A drone's parachute is thrown out by a spring that stays compressed for months. This piece is what the spring stands on. 50 a year.

From the spring's axis:
- Spring: 68 mm outside, 4 mm wire, pressing down with 239 N.
- Catch hook: 2.28 mm thick, rises through the seat in the plane y = 0, and takes up x -6.5 to 20.8. It pulls its pivot, a pin 5 x 12 mm lying along y, up against the seat's underside at the centre with the same 239 N.
- Plastic cup around it: 69.9 mm bore, with a ledge 2 mm wide under the seat and screw holes for 2.9 mm tapping screws at (±20, 16).
- An M4 safety screw passes at (0, 11.3).
- A 6 mm plastic bush for a tether passes at (-25, 0).
- The cup must not carry the spring's force.

The spring pushes down near the rim and the hook pulls up in the middle with the same force. If one stiff plate takes both, nothing is left for the plastic cup, which would creep over months. So the seat is a flat aluminium disc, 69.3 mm across, that drops into the cup with 0.3 mm all round.

The hook needs a slot, 29.3 x 3.2 mm, which the 12 mm pivot bridges. Slot and tether hole lie on one line, and that is the weakest section: about 33 mm of metal remains. Half the spring's force acts there about 17 mm further out than the pivot, so 120 N x 17 mm = 2 N m. At 3.04 mm thick that gives about 40 MPa, a small part of the yield of 6061-T6.

The other holes give clearance only: 3.4 mm for the cup's screws, 4.5 mm for the safety screw, 6.6 mm for the bush. Everything is one flat outline, so a laser cuts it whole. It is tumbled and anodised.

The model, in OpenSCAD:

```openscad
// Spring seat.

$fn = 192;

CLEAR = [[2.2, 2.4], [2.5, 2.9], [3, 3.4], [4, 4.5]];  // clearance holes by screw size
BASE_D = 83.9;
BASE_WALL = 7;
PRINT_PLAY = 0.3;
SEAT_T = 3.04;
SEAT_SCREWS = [[-20, 16], [20, 16]];
ROLLER = [4, 13, 5];
ROLLER_WASHER_T = 0.8;
STEM = [10, 16, 43.5];
STEM_Y = ROLLER[2] / 2 + ROLLER_WASHER_T + STEM[1] / 2;
HOOK_T = 2.28;
HOOK_HUB = 13;
HOOK_TAIL_W = 6.4;
CATCH_SERVO_AT = [13, -16];
CATCH_CRANK = 4;
TETHER_FOOT_AT = [-25, 0];
TETHER_BUSH = 6;

HOOK_SLOT = [CATCH_SERVO_AT[0], norm([CATCH_SERVO_AT[0], CATCH_CRANK]) + CATCH_CRANK];  // how near to the pivot the crank pin comes, and how far
HOOK_ROOM = [-HOOK_HUB / 2 - 1, HOOK_SLOT[1] + HOOK_TAIL_W / 2 + 1];

module rounded_rectangle(size, r) {
    offset(r = r)
        offset(delta = -r)
            square(size, center = true);
}

module holes(d, places) {
    for (p = places)
        translate(p)
            circle(d = d);
}

module seat() {
    linear_extrude(height = SEAT_T)
        difference() {
            circle(BASE_D / 2 - BASE_WALL - PRINT_PLAY);
            translate([(HOOK_ROOM[0] + HOOK_ROOM[1]) / 2, 0])
                rounded_rectangle([HOOK_ROOM[1] - HOOK_ROOM[0], HOOK_T + 3 * PRINT_PLAY], 0.8);
            holes(lookup(3, CLEAR), SEAT_SCREWS);
            holes(lookup(4, CLEAR), [[0, STEM_Y]]);
            holes(TETHER_BUSH + 2 * PRINT_PLAY, [TETHER_FOOT_AT]);
        }
}

seat();
```
